This piece lies inside a powered glove, under the middle joint of the index, middle and ring fingers. A bellows above the joint pushes the two finger links apart with 13 N; your part ties them together and bends with the joint, up to 90 degrees. Lengths are from the joint. The links behind and ahead are 34 or 38 mm long. A similar tie comes from the joint behind and ends 30 mm past it; another begins 30 mm short of the joint ahead. Half-way along each link, a patch 10.5 mm long is sewn down through both ties, so they must overlap well beyond it. The panel above is 23 mm wide at its narrowest, where its middle is curved across the finger to a radius of about 30 mm; elsewhere it is flatter. Make 60,000 a year.

The links set the length. With 30 mm to each side of the joint, the ties overlap by 22 mm on a 38 mm link (30 + 30 - 38) and by 26 on a 34 mm one. The patch is 10.5 mm long and centred on the overlap, so both its seams catch two layers with more than 5 mm to spare. One 60 mm piece therefore serves all three fingers, either way round.

It is woven polyester, 0.5 mm thick, because it has to hold its length and yet fold to 90 degrees. 13 N over 15 x 0.5 mm is 1.7 MPa. The 15 mm width stays well inside the panel's side seams.

It is cut to length from flat tape with a hot blade, which seals the ends against fraying, and is sewn in flat. It is drawn arched to a 22 mm inner radius, which is tighter than the panel: over the tape's width the arch falls 1.3 mm and the panel only 0.4 to 1 mm. Arching it over a hot form would thus leave the edges 0.3 to 0.9 mm clear of the panel, and flat tape leaves the middle 0.4 to 1 mm clear. The seams draw either one up, which tape this thin allows, so the form would gain nothing.

The part in build123d (millimetres):

```python
"""Stay tape, along x with the joint at x = 0. The origin is on the axis of its arch, 22.25 mm below the joint."""

import math
from build123d import *

STAY_TAPE_W = 15
STAY_TAPE_T = 0.5
STAY_TAPE_R = 22
STAY_TAPE_REACH = 30
STAY_TAPE_ANGLE = math.degrees(STAY_TAPE_W / (STAY_TAPE_R + STAY_TAPE_T / 2))
ahead = STAY_TAPE_REACH
length = STAY_TAPE_REACH + ahead
radius = STAY_TAPE_R
thick = STAY_TAPE_T
angle = STAY_TAPE_ANGLE

with BuildPart() as webbing:
    with BuildSketch(Plane.XZ.rotated((-angle / 2, 0, 0))), Locations((0, radius + thick / 2)):
        Rectangle(length, thick)
    revolve(axis=Axis.X, revolution_arc=angle)

result = webbing.part
```
